A bar is wanted across the rear of a welding cart. It ties the two push handles together and carries the back of the wire feeder's shelf.

Take x from the cart's middle. The handles' end plates face each other at x = ±256 mm and are welded to the bar. The shelf's upright back lies against the bar's front and is held by two M6 screws at x = 37 and 207 mm, on the bar's centreline. The screws go in from the front, and nobody can reach behind to hold a nut. Two short stays to the gas cylinder's backrest are welded on behind, at x = ±25. The backrest stands 63 mm behind the shelf.

Shelf and loaded feeder weigh about 30 kg. The spool sits toward the rear, so well over half rests here; allow 450 N over a door sill, centred at x = 122. One per cart, 150 a year.

With 450 N at 378 mm from one end and 134 mm from the other, a simply supported bar sees 450 × 378 × 134 / 512 = 44.5 N m. A 30 mm square S235 tube with a 3 mm wall and 4 mm outer corner radii has a section modulus of about 2,480 mm³, so the stress is 18 MPa. It also leaves 33 mm behind it for the stays.

The screws have no access from behind, so the front wall has two 9 mm holes for M6 blind rivet nuts, 293 and 463 mm from the left end. Only that wall is drilled. The holes lie at mid-height, where the shelf's weight bends the tube least. The 3 mm wall gives the nuts a firm seat.

Both ends are sawn square at 512 mm to butt against the end plates.

The part in build123d (millimetres):

```python
"""Cross bar. Its left end is x = 0, 256 mm left of the cart's middle; the front looks to -y, and z is up."""

from math import cos, radians, sin, tan
from typing import NamedTuple
from build123d import *

TUBE = 30
HEAVY_WALL = 3
HANDLE_X = 275
TAB_T = 4
SHELF_X = 122
SHELF_W = 240
RIVET_NUTS = {5: (7, 12.5, 5.5), 6: (9, 14.5, 6.5)}
Y = Vector(0, 1, 0)
CUT = Mode.SUBTRACT


def outline(points, plane=Plane.XY, chamfered=False):
    """A face through corner points. A third number rounds that corner; in a turned section it chamfers it, and a negative one rounds it."""
    ends, flat = [], [Vector(*p[:2]) for p in points]
    for k, p in enumerate(flat):
        size = points[k][2] if len(points[k]) > 2 else 0
        a, b = (flat[k - 1] - p).normalized(), (flat[(k + 1) % len(flat)] - p).normalized()
        half = radians(a.get_angle(b)) / 2
        if not size:
            ends.append((p,))
        elif chamfered and size > 0:
            ends.append((p + a * size, p + b * size))
        else:
            back = abs(size) / tan(half)
            ends.append((p + a * back, p + (a + b).normalized() * abs(size) * (1 / sin(half) - 1), p + b * back))
    edges = []
    for corner, following in zip(ends, ends[1:] + ends[:1]):
        if len(corner) > 1:
            edges.append(Edge.make_three_point_arc(*corner) if len(corner) == 3 else Edge.make_line(*corner))
        if (corner[-1] - following[0]).length > 1e-6:
            edges.append(Edge.make_line(corner[-1], following[0]))
    face = Face(Wire(edges))
    return plane * (face if face.normal_at().Z > 0 else -face)


def half_section(points):
    """(radius, z) corners of a turned piece."""
    return outline(points, Plane.XZ, chamfered=True)


def both(size, middle=0):
    return middle - size / 2, middle + size / 2


def polar(r, angle, z=0):
    return Vector(r * cos(radians(angle)), r * sin(radians(angle)), z)


class Drilling(NamedTuple):
    """One hole, from its mouth along its axis."""

    at: Vector
    along: Vector
    d: float
    depth: float
    blind: bool = False
    thread: float = 0
    thread_depth: float = 0
    sink: float = 0
    bore: tuple = ()
    reamed: bool = False


def drill(holes):
    """Cuts the holes; threads stand at their major diameter."""
    tools = []
    for h in holes:
        r = (h.thread or h.d) / 2
        points = [(0, 1), (r, 1)]
        if h.sink:
            points = [(0, 1), (h.sink / 2 + 1, 1), (r, r - h.sink / 2)]
        if h.bore:
            points = [(0, 1), (h.bore[0] / 2, 1), (h.bore[0] / 2, -h.bore[1]), (r, -h.bore[1])]
        if h.thread and h.blind:
            points += [(r, -h.thread_depth), (h.d / 2, -h.thread_depth)]
        points += [(h.d / 2, -h.depth), (0, -h.depth - 0.3 * h.d)] if h.blind else [(r, -h.depth - 0.8), (0, -h.depth - 0.8)]
        tools.append(Plane(h.at, z_dir=-h.along) * Solid.revolve(half_section(points), 360, Axis.Z))
    add(tools, mode=CUT)


class Tube(NamedTuple):
    """A length of rectangular tube along x from 0, with its mitres and holes."""

    length: float
    wall: float = HEAVY_WALL
    w: float = TUBE
    mitres: tuple = (0, 0)
    holes: tuple = ()


def rivet_hole(at, along, m):
    return Drilling(Vector(at), along, RIVET_NUTS[m][0], HEAVY_WALL)


SHELF_SCREWS = both(SHELF_W - 70, SHELF_X)


def cross_bar():
    half = HANDLE_X - TUBE / 2 - TAB_T
    return Tube(2 * half, holes=[rivet_hole((x + half, -TUBE / 2, 0), Y, 6) for x in SHELF_SCREWS])


tube = cross_bar()

with BuildPart() as piece:
    with BuildSketch(Plane.YZ.offset(-TUBE)):
        RectangleRounded(tube.w, TUBE, tube.wall + 1)
        RectangleRounded(tube.w - 2 * tube.wall, TUBE - 2 * tube.wall, 1, mode=CUT)
    extrude(amount=tube.length + 2 * TUBE)
    for x, mitre, keep in zip((0, tube.length), tube.mitres, (Keep.TOP, Keep.BOTTOM)):
        split(bisect_by=Plane((x, 0, 0), z_dir=polar(1, -mitre)), keep=keep)
    if tube.holes:
        drill(tube.holes)

result = piece.part
```
